Datum: centre of the hot plate's top face, z up (mm).

- Forms the walls of a bay round a hot block and keeps a 50 ml spill in.
- Plate: 167 x 110.5, corners 7.5, up to 175 °C. It hangs from this part by M3 threads at (0, ±58.5) and (±86.75, ±34). A sealing cord runs 2 inside the plate's edge.
- This part hangs on steel flanges at z 37, with M3 nuts at (±69, ±70.5). Total weight 32 N.
- The block, 152 x 95 and 50 high in the bay, is dropped in through a mouth of 158.7 x 102.2 and must end centred, with 0.5 play a side.
- Above, a 4 thick sponge frame is stuck to a face at z 51, 159 x 102.5 inside and 167 x 110.5 outside. It wants 25 to 40 % squeeze.
- 1,500 a year.

The foot sits on metal at 175 °C, so I mould it in PPS-GF40, which at that heat still has over a third of its stiffness, enough for the small loads here. It is 48.2 mm high, which squeezes the sponge from 4 to 2.8 mm, or 30 %.

The wall is 4 mm at the foot, wide enough to cover the cord, and drafts to 3 mm at the top. There it opens to 160 x 103.5 mm, wider than the mouth above, so the falling block meets no ledge. Twelve ribs slope inward by nearly 5 degrees and end 153 x 96 mm apart. Round a 152 x 95 mm block the bay holds about 90 ml.

Six lugs take the plate's screws. Four ears, 3 mm thick with a gusset, rest on the flanges. Each carries 8 N of weight and about 20 N from the squeezed sponge, at 14.7 mm from the pad on the wall: 28 x 14.7 / 18.3 = 22 MPa without the gusset. In plan the ears stand clear of the lugs, so a straight-pull mould reaches under them.

The model, in CadQuery:

```python
"""Bay liner. It opens wider than the housing's mouth, and ribs that rise from its wall lead the block to its seat."""

from math import radians, tan
import cadquery as cq

WALL = 2.5
DRAFT = 0.6
CLEAR = 3.4
RIM_Z = 92.5
BLOCK_W = 152
BLOCK_D = 95
SEAT_Z = 39
PLATE_W = 167
PLATE_D = 110.5
PLATE_R = 7.5
BAY_W, BAY_D = BLOCK_W + 1, BLOCK_D + 1  # between the feet of the guide ribs
LINER_FOOT, LUG_W, LUG_T, LUG_OUT, LUG_END = 4, 12, 3.5, 3.25, 3.5
GASKET_SET = 2.8
LINER_H = RIM_Z - WALL - GASKET_SET - SEAT_Z
BOSS_Z = 76
FLANGE_Y = 75
EAR_X, EAR_Y, EAR_T = 69, 70.5, 3


def lean(length, angle=DRAFT):
    return length * tan(radians(angle))


def rounded(w, d, r):
    return cq.Sketch().rect(w, d).vertices().fillet(r)


def round_bay(xs, ys, w, d):
    """Places on the long sides of a rectangle at xs and on its short sides at ys, each with its y outward."""
    return [
        cq.Location((0, 0, 0), (0, 0, 1), turn) * cq.Location((along, across / 2, 0))
        for turn, across, spots in ((0, d, xs), (90, w, ys), (180, d, xs), (270, w, ys))
        for along in spots
    ]


def plan_of(places):
    return [place.toTuple()[0][:2] for place in places]


def placed(body, places):
    """A copy of the body at each place."""
    return cq.Workplane("XY").newObject([body.val().moved(place) for place in places])


def plate_less(inset):
    """Width, depth and corner radius that far inside the plate's edge."""
    return PLATE_W - 2 * inset, PLATE_D - 2 * inset, PLATE_R - inset


LUGS = round_bay([0], [-34, 34], PLATE_W + 2 * LUG_OUT, PLATE_D + 2 * LUG_OUT)
EARS = round_bay([-EAR_X, EAR_X], [], 0, 2 * EAR_Y)


def lug():
    return (
        cq.Workplane("XY", origin=(0, LUG_END - 7, 0))
        .placeSketch(rounded(LUG_W, 14, 1))
        .extrude(LUG_T, taper=1)
    )


def ear_column():
    return (
        cq.Workplane("XY", origin=(0, FLANGE_Y - EAR_Y - 15, 0))
        .placeSketch(rounded(LUG_W + 1, 30, 3))
        .extrude(BOSS_Z + EAR_T - SEAT_Z, taper=DRAFT)
    )


def under_ear():
    """What is cut from that column to leave an ear on a drafted pad."""
    pad, high = PLATE_D / 2 + 0.2, BOSS_Z - SEAT_Z
    return (
        cq.Workplane("YZ", origin=(0, -EAR_Y, 0))
        .polyline([(pad, 0), (FLANGE_Y + 1, 0), (FLANGE_Y + 1, high), (pad + lean(high), high)])
        .close()
        .extrude(LUG_W, both=True)
    )


def guide_rib():
    return (
        cq.Workplane("XY")
        .moveTo(0, 2.5)
        .rect(2.4, 5)
        .workplane(offset=LINER_H)
        .moveTo(0, (3.9 + 5) / 2)
        .rect(1.4, 5 - 3.9)
        .loft(ruled=True)
    )


def gusset():
    return (
        cq.Workplane("XY", origin=(0, 0, BOSS_Z + EAR_T - SEAT_Z))
        .moveTo(0, -11)
        .rect(2.2, 13)
        .extrude(4.5, taper=2)
        .faces(">Z")
        .edges(">Y")
        .chamfer(4)
    )


# the pocket narrows from the rim down to the foot
pocket = (
    cq.Workplane("back", origin=(0, 0, LINER_H))
    .placeSketch(rounded(*plate_less(LINER_FOOT - lean(LINER_H))))
    .extrude(LINER_H, taper=DRAFT)
)
screw_holes = (
    cq.Workplane("XY")
    .pushPoints(plan_of(LUGS + EARS))
    .circle(CLEAR / 2)
    .extrude(LINER_H)
)

liner = (
    cq.Workplane("XY")
    .placeSketch(rounded(*plate_less(0)))
    .extrude(LINER_H, taper=DRAFT)
    .union(placed(lug(), LUGS))
    .union(placed(ear_column().cut(under_ear()), EARS))
    .cut(pocket)
    .union(placed(guide_rib(), round_bay([-57, -19, 19, 57], [-30, 30], BAY_W, BAY_D)))
    .union(placed(gusset(), EARS))
    .cut(screw_holes)
)

result = liner
```
